We need a folding propeller blade for a cargo drone, for rotors that turn clockwise seen from above. Two blades make a propeller.

The blade swings 110° each way on an upright steel sleeve, 9.9 mm across, whose axis is 39 mm from the rotor's. It sits between two flat washers, 26 mm across and 11 mm apart. A disc spring above the upper washer presses them against the blade with 230 N, and can give another 0.3 mm. The next rotor's axis is 1,200 mm away, and the discs must stay 150 mm apart.

One propeller lifts 181 N in hover at about 2,380 rpm, where the motor can give 9 N m without end, and 345 N at 3,300 rpm. Low hover power matters most, because it sets flight time. Blades get wet, sunlit and knocked, and are replaced often, so they should be cheap and alike in mass. 800 a year.

Hover power falls as the disc grows, so the blade reaches 469 mm from its pivot: a 1,016 mm disc, 184 mm from the next. Replaceable, equal blades call for moulding; PA6-GF30 gives stiffness and toughness.

The chord is widest, 87 mm, about a quarter of the way out and narrows to some 35 mm at the raked tip, while the pitch drops from about 20° to 8°. The foil is solid, about 5.5 mm thick over most of its length.

At 3,300 rpm a 150 g blade with its centre of mass 0.24 m out pulls 0.15 × 0.24 × 346² = 4.3 kN. The neck is therefore 28 × 10.6 mm, and the eye 30 × 11 mm. Narrow slots from beneath divide both into ribs that cool evenly, under a 3 mm skin.

The gate is a diaphragm in the pivot hole, so no weld line crosses the neck. The hole is then reamed to 10.1 mm. Flutter remains to be tested.

The model, in build123d:

```python
"""Blade CW."""

import functools
from build123d import *

SIDES = (1, -1)
EYE_D = 30
EYE_H = 11
EYE_HOLE = 10.1
BLADE_ROWS = [(0, 12, -12, 0, 0, 10.6, 10, 0), (18, 12, -12, 0, 0, 10.6, 10, 0), (40, 14, -18, 3, -4, 9.2, 4.6, 0.5),
              (68, 16, -37, 5, -13, 5.8, 2.2, 2), (98, 18, -57, 6, -22, 5.5, 1.2, 3), (128, 19, -63, 6, -24, 5.5, 1, 3.5),
              (160, 19, -60.5, 6, -21.4, 5.5, 1, 3.5), (195, 19, -56, 6, -17.4, 5.5, 1, 3.3), (235, 19, -51, 6, -13, 5.4, 0.9, 3),
              (270, 18.5, -46.5, 6, -10, 5.3, 0.9, 2.8), (310, 18, -41, 6, -7, 5.1, 0.9, 2.5), (350, 17.5, -36, 6, -4.4, 4.8, 0.9, 2.3),
              (390, 17, -31, 6, -2, 4.4, 0.9, 2), (430, 16, -25.5, 6, -0.3, 3.8, 0.9, 1.5), (469, 15, -20, 6, 1, 3, 0.9, 1)]
BLADE_FULLNESS = ((0, 0), (0.1, 0.85), (0.3, 1), (0.55, 0.9), (0.8, 0.24), (1, 0))  # along the chord: stiff in torsion and light at the back, against flutter
TIP_RAKE = 23
ROOT_SKIN = 3
CORE_W = 1.8
CORE_DRAFT = 1
CORED_HOLE = 9.4
EYE_CORES = ((53, 98), (116, 168))  # from and to which angle, on each side
NECK_CORES = (((11, 8.4), (38, 9), (72, 9.5)), ((8.5, 2.8), (38, 3), (76, 2.8)), ((8.5, -2.8), (38, -3.4), (76, -3.8)), ((11, -8.4), (38, -10.2), (70, -11)))
HANGING = (Align.CENTER, Align.CENTER, Align.MAX)


def point(frame, *xyz):
    return tuple((frame * Pos(*xyz)).position)


def heading(frame, *xyz):
    return tuple(Vector(point(frame, *xyz)) - frame.position)


def drill(places, d, depth):
    with Locations(*places):
        Cylinder(d / 2, depth, align=HANGING, mode=Mode.SUBTRACT)


def turned(profile):
    """A body of revolution about z, from its (radius, z) corners."""
    with BuildPart() as part:
        with BuildSketch(Plane.XZ):
            Polygon(*profile, align=None)
        revolve(axis=Axis.Z)
    return part.part


def blade_section(x, lead, trail, lead_z, trail_z, thick, edge, camber):
    upper, lower = [[(lead + (trail - lead) * u, lead_z + (trail_z - lead_z) * u + 4 * camber * u * (1 - u) + side * (edge + (thick - edge) * f) / 2)
                     for u, f in BLADE_FULLNESS] for side in SIDES]
    with BuildSketch(Plane.YZ.offset(x)) as section:
        with BuildLine():
            for skin in (upper, lower):
                add(Edge.make_spline([Vector(p) for p in skin], parameters=[u for u, _ in BLADE_FULLNESS]))
            Spline(upper[0], (lead + edge / 5, lead_z), lower[0])
            Spline(upper[-1], (trail - edge / 5, trail_z), lower[-1])
        make_face()
    return section.sketch


@functools.cache
def blade_blank():
    """As moulded: gated through a diaphragm in its pivot hole, so that the fibres run along the neck and no weld line crosses it.

    At full thrust the neck carries 4.3 kN outward and 9 N m of bending, 43 MPa. The blade is expected to be free of flutter to 4100 rpm, which remains to be tested."""
    r, h = EYE_D / 2, EYE_H / 2
    with BuildPart() as blank:
        loft([blade_section(*row) for row in BLADE_ROWS])
        neck, (tip_x, _, tip_y) = BLADE_ROWS[1][0], BLADE_ROWS[-1][:3]
        split(bisect_by=Plane.YZ.offset(neck))
        extrude(blank.faces().sort_by(Axis.X)[0], amount=neck)
        under_skin = Pos(0, 0, -ROOT_SKIN) * blank.part
        split(bisect_by=Plane((tip_x, tip_y + 2, 0), z_dir=heading(Rot(0, 0, TIP_RAKE), 1, 0, 0)), keep=Keep.BOTTOM)
        add(turned([(0, -h), (r - 0.3, -h), (r, 0), (r - 0.3, h), (0, h)]))
        with BuildSketch(Plane.XY.offset(-h)):  # narrow cores from beneath part the eye and the neck into even ribs
            Circle(CORED_HOLE / 2)
            for start, end in EYE_CORES:
                for span in ((start, end), (-end, -start)):
                    SlotArc(Edge.make_circle((r + CORED_HOLE / 2) / 2, start_angle=span[0], end_angle=span[1]), CORE_W)
        extrude(amount=EYE_H - ROOT_SKIN, taper=CORE_DRAFT, mode=Mode.SUBTRACT)
        with BuildSketch(Plane.XY.offset(-2 * h)):
            for way in NECK_CORES:
                SlotArc(Edge.make_three_point_arc(*way), CORE_W)
        add(extrude(amount=4 * h, taper=CORE_DRAFT, mode=Mode.PRIVATE) & under_skin, mode=Mode.SUBTRACT)
    return blank.part


def make_blade_ccw():
    with BuildPart() as blade:
        add(blade_blank())
        drill([Pos(0, 0, EYE_H / 2)], EYE_HOLE, EYE_H)
    return blade.part


with BuildPart() as blade:
    add(make_blade_ccw())
    mirror(about=Plane.XZ, mode=Mode.REPLACE)

result = blade.part
```
